- Ties a drone's liquid tank to one landing leg. Datum: where the leg's axis crosses the level bolt that holds this joint.
- Leg: 20 mm tube, leaning 19.5 degrees from vertical with its top toward the tank, and drilled 5.5 mm for the bolt.
- Tank: flat upright wall 31 mm inboard, with a flush M5 insert of 18 mm diameter on the bolt's line.
- Bolt: M5 x 55, entering from outboard with a 10 mm washer, 1 mm thick. It needs at least 6 mm of thread in the insert.
- A climb at full thrust puts 118 N downward on the tank's side.
- The leg must slide through during assembly.
- Pesticide and washing water; 2,400 yearly.

The tank's wall is upright but the leg leans, so I need a collar on the leg's line and a stub on the level. Moulding gives both angles in one piece of glass-filled nylon.

The collar is 26.5 mm across and 32 mm long. Two cores meet in its middle, where the bore is 20.1 mm, and half a degree of draft lets them out.

The stub is 18 mm across, as wide as the insert, so the bolt clamps it against metal and not against the tank's soft wall. Solid, it would sink and cool slowly. A window 10 mm high goes right through it and leaves two ribs, about 4 mm deep, above and below the bolt. Outboard, a 10 mm boss ends 16 mm from the datum and seats the washer. The bolt then has 55 - 1 - 16 - 31 = 7 mm in the insert. Its 5.5 mm hole is drilled afterwards in a jig.

The part in FreeCAD (millimetres):

```python
"""Tank mount. One bolt passes through the collar and the leg, and into the tank.

Origin at the datum; z runs up the leg, 19.5 degrees from vertical, and x points outboard, square to the leg.
"""

import math
import FreeCAD as App
import Part
from FreeCAD import Vector

CLEAR = {3: 3.4, 4: 4.5, 5: 5.5}
LEG_D = 20
LEG_SPLAY = 19.5
SKID_X = 251
PAD_D = 38
SKID_Z = PAD_D / 2
FITTING_D = 27
MOUNT_Z = 225
MOUNT_L = 32
MOUNT_STUB_D = 18
MOUNT_BOSS = 16
MOUNT_ALONG = (MOUNT_Z - SKID_Z) / math.cos(math.radians(LEG_SPLAY))
MOUNT_X = SKID_X - MOUNT_ALONG * math.sin(math.radians(LEG_SPLAY))
TANK_HALF = 147
MOUNT_REACH = MOUNT_X - TANK_HALF  # the tank's flat sides give by the 1.5 mm that its width may stray


def tan(degrees):
    return math.tan(math.radians(degrees))


def oblong(x0, x1, half, radius, y=0):
    """A rounded rectangle, square to y."""
    def at(x, z):
        return Vector(x, y, z)

    r = radius
    s = r * (1 - math.sqrt(0.5))  # from a corner's sides to the middle of its arc
    return Part.Wire([
        Part.LineSegment(at(x0 + r, -half), at(x1 - r, -half)).toShape(),
        Part.Arc(at(x1 - r, -half), at(x1 - s, -half + s), at(x1, -half + r)).toShape(),
        Part.LineSegment(at(x1, -half + r), at(x1, half - r)).toShape(),
        Part.Arc(at(x1, half - r), at(x1 - s, half - s), at(x1 - r, half)).toShape(),
        Part.LineSegment(at(x1 - r, half), at(x0 + r, half)).toShape(),
        Part.Arc(at(x0 + r, half), at(x0 + s, half - s), at(x0, half - r)).toShape(),
        Part.LineSegment(at(x0, half - r), at(x0, -half + r)).toShape(),
        Part.Arc(at(x0, -half + r), at(x0 + s, -half + s), at(x0 + r, -half)).toShape(),
    ])


def level(shape):
    """Turned to the frame's axes, seen from a leg."""
    return shape.rotated(Vector(0, 0, 0), Vector(0, 1, 0), LEG_SPLAY)


SLIP_D, CORE_DRAFT = LEG_D + 0.1, 0.5  # moulded seats of legs and skids, at their narrowest


def seat_core(mouth, along, depth):
    return Part.makeCone(SLIP_D / 2 + depth * tan(CORE_DRAFT), SLIP_D / 2, depth, mouth, along)


MOUNT_CORES = [(Vector(0, 0, side * MOUNT_L / 2), Vector(0, 0, -side), MOUNT_L / 2) for side in (1, -1)]
MOUNT_STUB = [(-MOUNT_REACH, 0), (-MOUNT_REACH, 3), (0.1 - MOUNT_REACH, MOUNT_STUB_D / 2), (0, MOUNT_STUB_D / 2), (0, 5), (MOUNT_BOSS - 0.04, 5), (MOUNT_BOSS, 3), (MOUNT_BOSS, 0)]
MOUNT_WINDOW = (3.2 - MOUNT_REACH, -FITTING_D / 4, 5)  # from, to and half its height


def mount_moulding():
    collar = Part.makeCylinder((FITTING_D - 0.5) / 2, MOUNT_L, Vector(0, 0, -MOUNT_L / 2))

    points = [Vector(x, 0, z) for x, z in MOUNT_STUB]
    profile = Part.Face(Part.makePolygon(points + points[:1]))
    stub = profile.revolve(Vector(0, 0, 0), Vector(1, 0, 0), 360)
    x0, x1, half = MOUNT_WINDOW
    grow = MOUNT_STUB_D * tan(1)  # the windows widen outward by 1 degree
    for side in (1, -1):
        inner = oblong(x0, x1, half, 2)
        outer = oblong(x0 - grow, x1 + grow, half + grow, 2 + grow, side * MOUNT_STUB_D)
        stub = stub.cut(Part.makeLoft([inner, outer], True, True))

    mount = collar.fuse(level(stub)).removeSplitter()
    for core in MOUNT_CORES:
        mount = mount.cut(seat_core(*core))
    return mount


bolt = Part.makeCylinder(CLEAR[5] / 2, MOUNT_REACH + MOUNT_BOSS + 2, Vector(MOUNT_BOSS + 1, 0, 0), Vector(-1, 0, 0))
mount = mount_moulding().cut(level(bolt))

result = mount.removeSplitter()
Part.show(result)
```
